The encoder on the back of our servo motor needs a sealed cover that also carries the feedback connector. Take the joint face as zero, positive rearwards, with x to the right as seen from the rear.

The cover fits over a spigot for an 84 mm bore, 6 mm long, with an O-ring. It is held by four M4 x 14 screws on a 100 mm circle at 0°, 90°, 180° and 270°; their threads are 9 mm deep. The encoder is 48 mm across and ends at 38 mm. Its plug and leads need a radius of 36 mm. The connector has a 28 mm square base with M3 screws on a 22 mm square. Its seat faces up, 61 mm above the axis, at x = 31 and 16 mm behind the joint. Seven 1 mm leads run up to it.

The motor may end 73 mm behind the joint. Expect coolant splash, about 100 °C, and 12,000 covers a year.

A cup with a connector tower on its side would take long to mill, and the quantity pays for a die. So it is cast in A380, with one slide for the lead way; the joint, bore and connector seat are machined.

The cup is 44 mm long. Its end wall is 3.5 mm, which leaves 2.5 mm behind the encoder. The inside stays near 41 mm radius, so the leads can run round the encoder.

The tower rises to the seat as a 17 mm neck round an 11 mm wide way, with walls of about 3 mm. It widens to a 32 mm pad, about 5.7 mm thick, for the M3 threads. The way is 23 mm long, inside the 28 mm base, so a gasket has about 2.5 mm to seal on at its ends.

The screw ears are 6 mm thick, which leaves 8 mm of M4 in the thread. Three groups of five small fins stand on the free diagonals.

CAD program (CadQuery, mm):

```python
"""Encoder cover.

Z is the distance behind the motor's mounting face, so the joint face is at Z = 212; Y is up.
"""

import math
import cadquery as cq

FRAME = 130
SHIELD_REAR = 212
COVER_REAR = 256
COVER_D = 90
FINS, FIN_PITCH, FIN_R, FIN_W = 5, 5.5, 50.5, 2.6
FIN_GROUPS = (135, 225, 315)
STOCK = 0.5
DRAFT = 1
CORE_DRAFT = 2
COVER_BORE = 84
SPIGOT_L = 6
LEAD_IN = 0.5
COVER_SCREW_CIRCLE, COVER_EAR, COVER_WALL = 100, 6, 3.5
ENCODER_PLUG_AT = (31, 61, 228)
PAD_W = 32
BASE_SCREWS = 22
TOWER_WAY = (11, 23, 3, 44)
TOWER_NECK = 17
SEAT_T = 5.5


def lean(height, angle=DRAFT):
    """What a wall loses to its draft over a height."""
    return height * math.tan(math.radians(angle))


def polar(r, angle):
    return r * math.cos(math.radians(angle)), r * math.sin(math.radians(angle))


COVER_SCREWS = [polar(COVER_SCREW_CIRCLE / 2, a) for a in range(0, 360, 90)]
BASE_HOLES = [(x * BASE_SCREWS / 2, y * BASE_SCREWS / 2) for x in (-1, 1) for y in (-1, 1)]
M3_HOLE = (3, 0.5, 7, 9)
M4_CLEAR = 4.5


def half_section(points):
    """A section of (radius, z) corners, revolved about Z."""
    return cq.Workplane("XZ").polyline(points).close().revolve(360, (0, 0, 0), (0, 1, 0))


def connector_seat(at):
    """The plane of a connector's seat; its normal points up."""
    return cq.Plane(origin=at, xDir=(1, 0, 0), normal=(0, 1, 0))


def lead_way(at, width, length, corner, depth):
    """The cored way for the leads under a connector."""
    x, y, z = at
    section = cq.Sketch().rect(width, length).vertices().fillet(corner)
    return (
        cq.Workplane("XZ", origin=(x, y + 2 * STOCK + 1, z))
        .placeSketch(section)
        .extrude(depth + 2 * STOCK + 1, taper=1.5)
    )


COVER_BORING = [(COVER_BORE / 2 + LEAD_IN, SHIELD_REAR), (COVER_BORE / 2, SHIELD_REAR + 2 * LEAD_IN), (COVER_BORE / 2, SHIELD_REAR + SPIGOT_L + 1)]


def encoder_cover_casting():
    face = SHIELD_REAR - STOCK
    length, inside = COVER_REAR - face, COVER_BORE / 2 - STOCK
    x, seat, z = ENCODER_PLUG_AT
    joint = cq.Workplane("XY", origin=(0, 0, face))

    cover = half_section(
        [(0, face), (COVER_D / 2 + lean(length), face), (COVER_D / 2, COVER_REAR), (0, COVER_REAR)]
    ).edges(">Z").fillet(1)
    for middle in FIN_GROUPS:
        cover = cover.union(
            cq.Workplane("XY", origin=(0, 0, face))
            .polarArray(FIN_R - 4, middle - FIN_PITCH * (FINS // 2), FIN_PITCH, FINS, fill=False)
            .slot2D(9, FIN_W)
            .extrude(length - 1, taper=DRAFT / 2)
        )

    # screw ears
    cover = cover.union(
        cq.Workplane("XY", origin=(0, 0, face))
        .polarArray(COVER_SCREW_CIRCLE / 2 - 4, 0, 360, 4)
        .slot2D(8 + 11, 11)
        .extrude(COVER_EAR + STOCK, taper=CORE_DRAFT)
    )

    # tower of the feedback connector
    top = seat + 2 * STOCK
    shoulder, foot = top - (SEAT_T + 1.5), top - (seat - 10)
    pad, neck = (PAD_W + 0.6) / 2, (TOWER_NECK + 0.6) / 2
    tower = (
        cq.Sketch()
        .polygon([
            (x - neck, foot), (x + neck, foot), (x + neck, shoulder), (x + pad, shoulder),
            (x + pad, top), (x - pad, top), (x - pad, shoulder), (x - neck, shoulder), (x - neck, foot),
        ])
        .vertices()
        .fillet(0.8)
    )
    cover = cover.union(joint.placeSketch(tower).extrude(z + PAD_W / 2 - face, taper=DRAFT))

    core = half_section(
        [(0, face), (inside, face), (inside - lean(length), COVER_REAR - COVER_WALL), (0, COVER_REAR - COVER_WALL)]
    ).edges(">Z").fillet(2)
    return cover.cut(core).cut(lead_way(ENCODER_PLUG_AT, *TOWER_WAY))


cover = encoder_cover_casting().cut(
    half_section([(FRAME, SHIELD_REAR), *COVER_BORING, (0, COVER_BORING[-1][1]), (0, SHIELD_REAR - 5), (FRAME, SHIELD_REAR - 5)])
)
cover = (
    cover.copyWorkplane(cq.Workplane("XY", origin=(0, 0, SHIELD_REAR + COVER_EAR)))
    .pushPoints(COVER_SCREWS)
    .hole(M4_CLEAR)
)
cover = cover.cut(
    cq.Workplane("XY").box(2 * PAD_W, 5, 2 * PAD_W, centered=(True, False, True)).translate(ENCODER_PLUG_AT)
)
cover = (
    cover.copyWorkplane(cq.Workplane(connector_seat(ENCODER_PLUG_AT)))
    .pushPoints(BASE_HOLES)
    .hole(M3_HOLE[0], SEAT_T + 2)
)

result = cover
```
